- Keeps five upright leads of a hot stage apart, in vacuum, and takes the sideways pull of their wires.
- Datum: the stage's axis and the chamber's underside.
- Leads at x, y: two beaded heater leads, 4 mm, at -36, ±6.5; sensors, 1.5 mm, at -38, 0 and -36, 11.5; a live pin, 1 mm, at -36.1, -11.7. All rise beyond z 30.
- Two spacers with M2.5 screws, at -38.5, ±18, end at z 23.
- A heat shield of 33 mm radius ends at z 22.
- Two probe arms, 9.5 mm thick, point at the axis at 45° to either side of the -x line. They come down to z 23.75 and swing 5 mm sideways.
- A plug begins at x -48.5.
- The stage reaches 450 °C; the pin carries up to 40 V.
- 60 a year.

The plate must insulate, stand heat and give off no gas, which rules out plastics. Machinable ceramic does all three, and at 60 a year it is milled without firing or tooling.

It is 3 mm thick and 10 × 44 mm in plan, from x -32 to -42. That leaves 6.5 mm to the plug. Its top lies at z 26, above the arms' lowest point, so they must pass beside it. I cut the two inner corners at 45°, parallel to the arms. The arms then pass 1.6 mm clear at the end of their swing; square corners would be hit.

The holes have play, so that bent leads thread in easily: 4.5 mm for the beads, 2.5 mm for the sensors and 2 mm for the pin. The thinnest wall between two holes is 1.5 mm. Ceramic chips where a drill breaks through, so the holes are drilled while stock still backs them. Outer corners have a 1.5 mm radius.

The model, in OpenSCAD:

```openscad
// Lead anchor. z = 0 is the plate's underside, which lies 23 above the chamber's underside; x and y count from the stage's axis.

$fn = 96;
EPS = 0.01;

CLEAR_2_5 = 2.9;
TABLE_D = 54;
HEATER_Y = 6.5;
HEATER_END = -25;
SENSOR_Y = 11.5;
CHUCK_PIN_ANGLE = 198;
HEATER_TAIL = [11, 19, 4];  // reach, rise, bend radius
SENSOR_TAIL = [11, 18, 5];
CHUCK_TAIL = [11, 15, 3];
ANCHOR_EDGE = [[-32, 16], [-38, 22], [-42, 22]];
ANCHOR_R = 1.5;
ANCHOR_T = 3;
ANCHOR_SCREW_AT = [-38.5, 18];
BEAD_HOLE_D = 4.5;
SENSOR_HOLE_D = 2.5;
CHUCK_PIN_HOLE_D = 2;
SIDES = [-1, 1];

HEATER_ENDS = [for (side = SIDES) [HEATER_END - HEATER_TAIL[0], side * HEATER_Y]];
SENSOR_ENDS = [
    [-TABLE_D / 2 - SENSOR_TAIL[0], 0],
    [HEATER_END - SENSOR_TAIL[0], SENSOR_Y]
];
CHUCK_PIN_END = (TABLE_D / 2 + CHUCK_TAIL[0]) * [cos(CHUCK_PIN_ANGLE), sin(CHUCK_PIN_ANGLE)];
ANCHOR_SCREWS = [for (side = SIDES) [ANCHOR_SCREW_AT[0], side * ANCHOR_SCREW_AT[1]]];


// Holes through the plate at each of the places.
module drill(places, d) {
    for (place = places)
        translate([place[0], place[1], -EPS])
            cylinder(d = d, h = ANCHOR_T + 2 * EPS);
}


// An outline with a radius at each corner.
module rounded(points, radius) {
    offset(r = radius)
        offset(delta = -radius)
            polygon(points);
}


outline = concat(ANCHOR_EDGE, [for (i = [2:-1:0]) [ANCHOR_EDGE[i][0], -ANCHOR_EDGE[i][1]]]);

difference() {
    linear_extrude(ANCHOR_T)
        rounded(outline, ANCHOR_R);
    drill(HEATER_ENDS, BEAD_HOLE_D);
    drill(SENSOR_ENDS, SENSOR_HOLE_D);
    drill([CHUCK_PIN_END], CHUCK_PIN_HOLE_D);
    drill(ANCHOR_SCREWS, CLEAR_2_5);
}
```
